Where a metal collar on a bushing's rod is drawn up against porcelain, something softer must lie between them. One part has to serve two places in the transformer. In both, the rod is 12 mm, the collar is a hexagon 24 mm across flats, and the hole in the porcelain above is 14 mm.

- Three 10 kV bushings: the collar, 8 mm high, sits under a shoulder between two flats 25 mm apart, which reach 12 mm down.
- One neutral bushing: the collar, 12 mm high, enters a hexagonal pocket 25 mm across flats and 9 mm deep. It should keep at least 6 mm of grip there.

In each place the collar's position on its rod is set to suit your thickness. Allow 2 kN of clamping pull from the bushing's squeezed seals. The part lies in mineral oil at up to about 100 °C for the transformer's life, and must not harm the oil. Four per unit, 2,400 a year.

A hard collar on uneven fired porcelain would bear on a few high spots and could crack it. A flat ring of pressboard gives way at those spots and spreads the load. It is at home in hot transformer oil, and a simple die cuts it from sheet.

The ring is 24 mm outside, as wide as the collar's flats, so the metal backs it everywhere. It enters both the 25 mm flats and the 25 mm pocket with 0.5 mm to spare on each side. The 13 mm hole slips over the 12 mm rod.

The porcelain's own hole leaves a bearing ring from 14 to 24 mm, or 298 mm²: 2,000 / 298 = 6.7 MPa, a modest pressure for dense board.

The thickness is 2 mm. In the neutral's pocket every millimetre of pad costs a millimetre of the collar's grip, and 2 mm leaves 7 of the 9 mm. Under the 10 kV shoulder the collar stays wholly between its flats.

The part in OpenSCAD (millimetres):

```openscad
// HV collar pad.

$fn = 96;

eps = 0.01;

CUSHION_T = 2;  // pads between porcelain and metal
HV_STEM = 12;
HV_COLLAR_AF = 24;

outer_d = HV_COLLAR_AF;
inner_d = HV_STEM + 1;
height = CUSHION_T;

// A round length on the z axis.
module barrel(d, z0, z1) {
    translate([0, 0, min(z0, z1)])
        cylinder(d = d, h = abs(z1 - z0));
}

difference() {
    barrel(outer_d, 0, height);
    barrel(inner_d, -eps, height + eps);
}
```
